Cables cross the elbow of a robot arm through a gap between two bearing bosses. A steel rod runs across the gap on the joint's axis, and this part gives the cables something kind to bend over.

- Rod: 20 mm, smooth; the part must neither turn nor slide on it
- Gap: 116 between the bosses, which swing 70° either way while the rod stands still
- Cable bundle: 15 mm, braided, bending over the part at every stroke
- The bundle is tied down 20 mm to one side of the gap's middle, with a cable tie that must not lie under it
- Grease may reach it
- Quantity: 800 a year

Bent over the bare rod, the bundle's centre would follow a radius of 17.5 mm. A drum of 64 mm makes that 39.5. It is turned from acetal rod, which is smooth, needs no lubrication and doesn't mind grease.

The drum is 112 long, so 2 mm stay free to each swinging boss. Its bore is 19.85 on the 20 mm rod. A press of 0.06 is too light to hold it: acetal grows so much more than steel that the 0.06 is gone once the joint is 30 °C warmer than at assembly, and sooner as the acetal relaxes. The 0.15 leaves 0.09 of press at that warmth, or 0.015 if half of the 0.15 has relaxed by then, and needs no screw. Heated to 120 °C, the drum opens to 20.07 and slips onto the rod, even if it cools by 20 °C on the way.

For the tie, two grooves 5 wide leave a 19 mm bridge between them, centred 20 mm off the middle. A 6 mm hole, drilled from the nearer end, runs through the bridge. The tie goes through it and up round the bundle, so the bundle itself lies on plain acetal. 3.5 mm of material stay over the hole. The outer edges have 2 mm chamfers.

The part in OpenSCAD (millimetres):

```openscad
// Cable saddle.

$fn = 96;

DRILL_POINT = 118;
PRESS = 0.03;
eps = 0.01;

TIE_ROD = 20;
SADDLE = 64;  // a smooth drum on the tie rod fills the hub's gap, and the harness bends over it
SADDLE_WIDTH = 112;
SADDLE_TIE = 20;  // the tie's place along z; it goes through a bridge between two grooves
SADDLE_BRIDGE = 19;
SADDLE_GROOVE = [44, 5];  // diameter at the bottom, width
SADDLE_GROOVES = [SADDLE_TIE - SADDLE_BRIDGE / 2 - SADDLE_GROOVE[1], SADDLE_TIE + SADDLE_BRIDGE / 2];
SADDLE_BORE = TIE_ROD - 5 * PRESS;  // acetal needs that much to hold when it's warm
RIM_CHAMFER = 2;
BORE_CHAMFER = 1;

TIE_HOLE = 6;
TIE_HOLE_DEPTH = SADDLE_WIDTH / 2 - SADDLE_TIE + SADDLE_BRIDGE / 2 + 1;

// The half section of a sleeve with both ends chamfered, inside and out.
module sleeve(bore, outside, width) {
    r = bore / 2;
    R = outside / 2;
    h = width / 2;
    polygon([
        [r + BORE_CHAMFER, -h],
        [R - RIM_CHAMFER, -h],
        [R, -h + RIM_CHAMFER],
        [R, h - RIM_CHAMFER],
        [R - RIM_CHAMFER, h],
        [r + BORE_CHAMFER, h],
        [r, h - BORE_CHAMFER],
        [r, -h + BORE_CHAMFER]
    ]);
}

// A drilled hole, down from the origin, with the drill's point below its depth.
module drilled(d, depth) {
    tip = d / 2 / tan(DRILL_POINT / 2);
    rotate_extrude()
        polygon([[0, -depth - tip], [d / 2, -depth], [d / 2, eps], [0, eps]]);
}

difference() {
    rotate_extrude()
        difference() {
            sleeve(SADDLE_BORE, SADDLE, SADDLE_WIDTH);
            for (z = SADDLE_GROOVES)
                translate([SADDLE_GROOVE[0] / 2, z])
                    square([(SADDLE - SADDLE_GROOVE[0]) / 2 + 1, SADDLE_GROOVE[1]]);
        }

    // tie hole
    translate([SADDLE_GROOVE[0] / 2 + 3.5, 0, SADDLE_WIDTH / 2])
        drilled(TIE_HOLE, TIE_HOLE_DEPTH);
}
```
